The neck of a half-scale robot turns on its chest and nods. This part stands on the turning hub and carries the nodding servo, whose case moves with the head.

Datum: the nodding axis, which runs sideways; mm.

- Hub: face at 18.5 below, 19.96 spigot 2 high, four M2.5 threads on a 25 circle, a dowel at the rear.
- Chest top at 19 below. A groove in it, radii 15.1 to 19.1 and 3.9 deep, runs 103° each way from the rear. The turn must end there at ±83°.
- Servo case: 20 x 34 x 23 with corners of radius 2, the axis 9.5 from the head's end; its faces under horn and idler 11.5 each side of the middle. Tail up and back at 50°, swinging ±40°.
- Horn and opposite idler: 16 across, 3 high, M2 threads on a 12 circle.
- The head's saddle clears a radius of 16.8.
- A 1.7 lead comes up the hub's 16.5 bore.
- Stall torque 0.76 N m on both axes; 30 a year; visible.

The servo's case has to swing inside something that looks like a closed neck. I make a sideways barrel, 16 mm in radius, on a short round collar, all in one piece. Its hollow and undercuts suit powder printing. PA12 carries 0.76 N m, and the barrel is printed standing on end so that it comes out round.

The barrel's inside radius is 14.2 mm. The case's head corners reach 13.0, so they pass. Above and behind it is open for the tail's swing and for assembly.

The end walls take the horn and the idler. Each has a channel, 16.4 mm wide and open toward the tail, for the servo to slide in with both discs fitted. The servo measures 23 + 3 + 3 = 29 mm over its discs. Floors just 29 mm apart would leave it no play, and powder printing holds that distance to about ±0.3 mm. So the idler's channel is 0.5 mm deeper than the idler is high: the floors lie 29.5 mm apart, and the play is 0.2 to 0.8 mm. A shim as thick as the play, punched with the idler's holes, then fills it, so that the screws don't pull on the idler. On the horn's side brass sleeves take the screws' force, because nylon would creep under the heads.

Below, a lug 40° wide runs in the chest's groove: 103 − 20 = 83° each way. The bore carries on upward for the lead.

The part in OpenSCAD (millimetres):

```openscad
// Neck post. Collar, post and barrel; the pitch servo swings in the barrel, which is open behind.

$fn = 96;
eps = 0.01;

NECK_Z = 68;
ARM_WALL = 1.8;
SLIP = 0.2;  // a side, round a servo or spigot in a printed piece
GRIP = 0.04;

// M2 and M2.5 screws
FLAT_HEAD_M2 = 4.48;  // ISO 10642
CLEARANCE_M2 = 2.4;
CLEARANCE_M25 = 2.9;
COUNTERBORE_M2 = 4.3;
COUNTERBORE_M25 = 5.2;
LIMITER = [3.2, 2];  // knurled brass compression sleeves: outside, length
DOWEL_D = 2;
DOWEL_EASY = DOWEL_D + 2 * SLIP;

// Servo
SERVO_DEEP = 23;
HORN_D = 16;
HORN_H = 3;
HORN_PCD = 12;

// Hub that carries the post
BEARING_BORE = 20;
HUB_BORE = 16.5;
HUB_FLANGE_D = 30;
HUB_PCD = 25;
HUB_SPIGOT = 2;

CHEST_TOP = 49;
NECK_R = 16;
NECK_HALF = 18.5;
POST_HALF = 9.4;
COLLAR_R = 16.5;
COLLAR_Z = [-18.5, -10.5];
NECK_INSIDE = 13;
NECK_TAIL = 40;
NECK_OPENING = [-11.4, -10.4];  // front, floor
IDLER_PLAY = 0.5;  // lets the servo slide in with both discs fitted; a shim under the idler then fills it
FAR = 200;

SMALL_MOUTH = HUB_FLANGE_D + 1.2;
STOP_R = SMALL_MOUTH / 2;
STOP_THICK = 3;
STOP_HIGH = 3.4;
STOP_WIDE = 40;  // degrees
STOP_ROOT = 5;

HUB_GRIP = 2.5;
IDLER_GRIP = 3.5;


// Points of the arc that rounds corner b between its neighbours a and c.
function fillet_arc(a, b, c, r, steps = 16) =
    let (
        u = (a - b) / norm(a - b),
        v = (c - b) / norm(c - b),
        half = acos(u * v) / 2,
        centre = b + (u + v) / norm(u + v) * r / sin(half),
        p = b + u * r / tan(half) - centre,
        q = b + v * r / tan(half) - centre,
        start = atan2(p.y, p.x),
        sweep = (atan2(q.y, q.x) - start + 540) % 360 - 180
    )
    [for (i = [0 : steps])
        let (t = start + sweep * i / steps)
        centre + r * [cos(t), sin(t)]];

function flat(c) = [c[0], c[1]];

// An outline from corners [u, v] or [u, v, radius].
function outline(corners) =
    let (n = len(corners))
    [for (i = [0 : n - 1])
        let (c = corners[i])
        each len(c) > 2
            ? fillet_arc(flat(corners[(i + n - 1) % n]), flat(c), flat(corners[(i + 1) % n]), c[2])
            : [c]];

// Corners [radius, z] or [radius, z, fillet], revolved about z.
module turned(corners) {
    rotate_extrude() polygon(outline(corners));
}

// Profile in y and z, extruded along x.
module side() {
    rotate([90, 0, 90]) children();
}

module prism(start, end) {
    translate([0, 0, start]) linear_extrude(end - start) children();
}

module circle_of(pcd, angles = [45, 135, 225, 315]) {
    for (a = angles) rotate(a) translate([pcd / 2, 0, 0]) children();
}

// A round pocket up from z = 0, with a lead-in at its mouth.
module bore(d, depth, lead) {
    turned([[0, -eps], [d / 2 + lead, -eps], [d / 2 + lead, 0], [d / 2, lead], [d / 2, depth], [0, depth]]);
}

// The horn's face, with z out of the servo.
module neck_pitch() {
    translate([SERVO_DEEP / 2, 0, 0]) side() rotate(180 - NECK_TAIL) children();
}

// The servo's back, on which its maker's idler runs.
module neck_idler() {
    neck_pitch() translate([0, 0, -SERVO_DEEP]) rotate([0, 180, 0]) children();
}

// It lies toward +y, and is rooted above the chest's face.
module stop_lug() {
    translate([0, 0, CHEST_TOP - NECK_Z])
        rotate(90 - STOP_WIDE / 2)
            rotate_extrude(angle = STOP_WIDE)
                translate([STOP_R, -STOP_HIGH])
                    square([STOP_THICK, STOP_HIGH + STOP_ROOT]);
}

// Room for a disc, open toward the servo's tail.
module channel(depth) {
    r = HORN_D / 2;
    prism(0, depth)
        offset(r = r)
            translate([-SLIP, r - 30])
                square([2 * SLIP, 30 - r + SLIP]);
}

// Pilot bore, cable bore and the hole for the dowel.
module flange_seat(through) {
    translate([0, 0, COLLAR_Z[0]]) {
        bore(BEARING_BORE + 2 * SLIP, HUB_SPIGOT + 0.3, 0.3);
        translate([0, 0, 0.5]) cylinder(d = HUB_BORE, h = through - 0.5);
        translate([0, HUB_PCD / 2, 0]) bore(DOWEL_EASY, through, 0.3);
    }
}

// Clearance holes with counterbores that run out to reach.
module hub_passages(reach) {
    translate([0, 0, COLLAR_Z[0] + HUB_GRIP]) circle_of(HUB_PCD) {
        translate([0, 0, -HUB_GRIP - 0.2]) cylinder(d = CLEARANCE_M25, h = HUB_GRIP + 0.2 + eps);
        cylinder(d = COUNTERBORE_M25, h = reach);
    }
}

// Heat-set sleeves take the screws' force to the horn, and their knurls take the torque into the nylon.
module limiter_holes(reach) {
    grip = LIMITER[1];
    neck_pitch() translate([0, 0, HORN_H + grip]) circle_of(HORN_PCD) {
        translate([0, 0, -grip - 0.2]) cylinder(d = LIMITER[0] - GRIP, h = grip + 0.2 + eps);
        cylinder(d = COUNTERBORE_M2, h = reach);
    }
}

// Countersunk holes for the idler's two screws.
module idler_passages(reach) {
    r = CLEARANCE_M2 / 2;
    top = FLAT_HEAD_M2 / 2;
    low = -IDLER_GRIP - 0.2;
    neck_idler() translate([0, 0, HORN_H + IDLER_GRIP]) circle_of(HORN_PCD, [45, 225])
        turned([[0, low], [r, low], [r, r - top], [top, 0], [top, reach + 0.2], [0, reach + 0.2]]);
}


difference() {
    union() {
        // barrel
        side() turned([
            [0, -NECK_HALF], [NECK_R - 0.5, 0.6 - NECK_HALF, 1.2], [NECK_R, -POST_HALF],
            [NECK_R, POST_HALF], [NECK_R - 0.5, NECK_HALF - 0.6, 1.2], [0, NECK_HALF]
        ]);
        // collar
        turned([[0, COLLAR_Z[0]], [COLLAR_R, COLLAR_Z[0]], [COLLAR_R - 0.5, COLLAR_Z[1], 2.5], [0, COLLAR_Z[1]]]);
        stop_lug();
        // post
        side() prism(-POST_HALF + 0.1, POST_HALF - 0.1)
            polygon([[-15.7, -3], [-13.2, -13], [12, -13], [12, -3]]);
    }

    // inside of the barrel, open behind
    side() prism(-NECK_INSIDE, NECK_INSIDE) {
        front = NECK_OPENING[0];
        floor_z = NECK_OPENING[1];
        union() {
            circle(r = NECK_R - ARM_WALL);
            polygon([[front, 0], [front, FAR], [FAR, FAR], [FAR, floor_z], [0, floor_z]]);
        }
    }

    neck_pitch() channel(HORN_H);
    neck_idler() channel(HORN_H + IDLER_PLAY);

    flange_seat(12);
    hub_passages(12);
    limiter_holes(5);
    idler_passages(5);
}
```
